- A guide rail that centres cartons of up to 50 kg on a taping machine and steers them in. Cartons rub along it all day.
- Datum: on the rail's axis, midway between its two fixing screws.
- It should guide from about 430 mm towards the infeed to about 530 mm towards the exit.
- It lies in a plastic saddle with a round 38.1 mm seat, 122 mm long, centred on the datum.
- Two M8 screws at 39 mm either side come from the side away from the cartons. They thread into a 34.9 mm round core, 110 mm long, which is pushed in from an end and bonded inside.
- Ribbed plugs close both ends.
- Load: a hand pushing sideways with 200 N on the infeed end.
- 400 a year.

Cartons wear paint away, so I take stainless tube with a chrome finish, 38.1 mm across to suit the saddle, and saw it to 973 mm: 437 mm towards the infeed and 536 mm towards the exit. A 1.2 mm wall leaves a 35.7 mm bore, through which the 34.9 mm core slides to its place.

The only other work is two 9 mm holes. They go through the outer wall alone, so the side that cartons touch stays smooth and nothing can catch a flap.

A 200 N hand at the infeed end has a lever of 398 mm to the nearer hole, or 79.6 N m. The tube by itself, less that hole, sees about 80 MPa there, and the bonded core shares the load. The thin wall is therefore strong enough and keeps the moving guide light.

CAD program (CadQuery, mm):

```python
"""Rail. Along x, with its origin on the axis, midway between the screw holes; the infeed lies toward +x, and the screws come from +y."""

import cadquery as cq

SIDES = (-1, 1)
CLEAR = {4: 4.5, 5: 5.5, 6: 6.6, 8: 9, 10: 11}
CENTRE_X = 361
RAIL_X = (-175, 798)
RAIL_D = 38.1
RAIL_WALL = 1.2
RAIL_SCREW_X = 39

rail = (
    cq.Workplane("YZ", origin=(RAIL_X[0] - CENTRE_X, 0, 0))
    .circle(RAIL_D / 2)
    .circle(RAIL_D / 2 - RAIL_WALL)
    .extrude(RAIL_X[1] - RAIL_X[0])
)

# The screw holes pass through the +y wall only.
screw_holes = (
    cq.Workplane("XZ")
    .pushPoints([(s * RAIL_SCREW_X, 0) for s in SIDES])
    .circle(CLEAR[8] / 2)
    .extrude(-RAIL_D)
)

result = rail.cut(screw_holes)
```
